An etching machine for circuit boards gives off ferric chloride fumes, which a separate fan draws away through a plastic duct. A connection for this duct is needed on top of the machine's exhaust box.

- Receive a PVC duct of 76 mm outside diameter, from above, and stop it at a definite depth.
- Sit in a 79 mm round hole in the box's roof, which is PVC, 5 mm thick and flat. The roof is 105 mm deep from front to rear, with the hole in its middle.
- Leave the box's inside clear below the roof.
- Pass 1 m³/min.
- Rise no more than 150 mm above the roof's upper face.
- 60 pieces a year.

Every surface that matters is round and on one axis, so the stub is turned from thick PVC tube. PVC withstands the fumes and can be welded to the PVC roof.

The upper end is a socket 76.3 mm in bore and 35 mm deep, which gives the 76 mm duct 0.3 mm of play. A 1 mm chamfer leads the duct in. Below, the bore narrows to 71 mm, and the 2.65 mm step stops the duct. Air passes there at 0.0167 m³/s / 0.00396 m² = 4.2 m/s.

The lower end is a spigot of 78.9 mm for the 79 mm hole. It is 5 mm long, like the roof is thick, and so ends flush inside. Above it the outside grows to 83 mm, and this shoulder rests 2 mm wide on the hole's rim, which sets the height and gives the weld a corner.

The wall round the socket is 3.35 mm. The stub stands 48 mm above the roof.

CAD program (OpenSCAD, mm):

```openscad
// Exhaust stub. z = 0 is the underside of the roof of the exhaust box (the plenum).

$fn = 180;

THIN = 5;
CEMENT = 0.1;  // play of the spigot in the roof's hole, on the diameter
EDGE = 0.5;    // chamfer of broken edges
LEAD = 1;      // chamfer of lead-ins
PLENUM_TOP = 800;
EXHAUST_D = 83;
EXHAUST_HOLE = 79;
EXHAUST_BORE = 71;
EXHAUST_Z = [PLENUM_TOP - THIN, 848];
DUCT_SOCKET = 76.3;  // for JIS K 6741 pipe 65, 76 outside
DUCT_SOCKET_L = 35;

length = EXHAUST_Z[1] - EXHAUST_Z[0];
seat_r = (EXHAUST_HOLE - CEMENT) / 2;

module stub() {
    rotate_extrude()
        polygon([
            // seat in the plenum's hole
            [EXHAUST_BORE / 2, 0],
            [seat_r - LEAD, 0],
            [seat_r, LEAD],
            [seat_r, THIN],
            // body
            [EXHAUST_D / 2, THIN],
            [EXHAUST_D / 2, length - EDGE],
            [EXHAUST_D / 2 - EDGE, length],
            // duct socket
            [DUCT_SOCKET / 2 + LEAD, length],
            [DUCT_SOCKET / 2, length - LEAD],
            [DUCT_SOCKET / 2, length - DUCT_SOCKET_L],
            [EXHAUST_BORE / 2, length - DUCT_SOCKET_L],
        ]);
}

stub();
```
